A rocker in a robot's linkage swings on two taper roller bearings, and the outer end of its hub is open. Close it, and hold the outer bearing's cup in place against the pair's light preload.

Measure from the hub's end face. The bore is 47 H7, and the cup's end lies 7 mm inside. Nothing may touch the bearing's cage, which needs a free diameter of 40 mm. On the shaft's end sit a 30 mm disc and a screw head, which together reach 1.4 mm out of the face. The face is 65 mm across and has four M3 threads on 55 mm. This is the side that customers see; it gets dust and damp cloths. One a robot, 200 a year.

The cap is round throughout, so it is turned from 6061-T6 bar and anodised black, which stands up to damp wiping.

A spigot 7 mm long reaches in to the cup and holds it. At 46.9 mm it slips into the 47 bore without force. It is hollowed to 40 mm, so it presses on the cup alone and leaves the cage free.

The hollow runs 2.5 mm on into the head, which clears the screw on the shaft by 1.1 mm. That leaves a 2 mm skin outside, since the head is 4.5 mm thick. Its diameter of 62 mm stays within the hub's face and covers the four 3.4 mm screw holes. Edges have 0.5 mm chamfers, and the one on the spigot helps it into the bore.

CAD program (OpenSCAD, mm):

```openscad
// Hub cap.

$fn = 180;

CLEAR = 3.4;                // M3
LEAD_IN = 0.5;
TAPER = [25, 47, 15];
HUB_SEAL = [30, 40, 4];
HUB_CAP_D = 62;
HUB_CAP_T = 4.5;
HUB_PCD = 55;
CAP_REACH = [7, 5];
HUB_CAP_SKIN = 2;
eps = 0.01;

module circle_of(pcd, count, first = 0) {
    for (k = [0 : count - 1])
        rotate([0, 0, first + 360 * k / count])
            translate([pcd / 2, 0, 0])
                children();
}

// A round body about Z with its upper or lower rim chamfered.
module disc(d, h, top = 0, bottom = 0) {
    rotate_extrude()
        polygon([
            [0, 0],
            [d / 2 - bottom, 0],
            if (bottom > 0) [d / 2, bottom],
            if (top > 0) [d / 2, h - top],
            [d / 2 - top, h],
            [0, h]
        ]);
}

// Through holes in a plate that lies on z = 0.
module plain(d, thickness) {
    translate([0, 0, -eps])
        cylinder(d = d, h = thickness + 2 * eps);
}

module cap() {
    difference() {
        union() {
            translate([0, 0, -CAP_REACH[0]])
                disc(TAPER[1] - 0.1, CAP_REACH[0] + eps, bottom = LEAD_IN);
            disc(HUB_CAP_D, HUB_CAP_T, top = LEAD_IN);
        }
        translate([0, 0, -CAP_REACH[0] - eps])
            cylinder(d = HUB_SEAL[1], h = CAP_REACH[0] + HUB_CAP_T - HUB_CAP_SKIN + eps);
        circle_of(HUB_PCD, 4, 45)
            plain(CLEAR, HUB_CAP_T);
    }
}

cap();
```
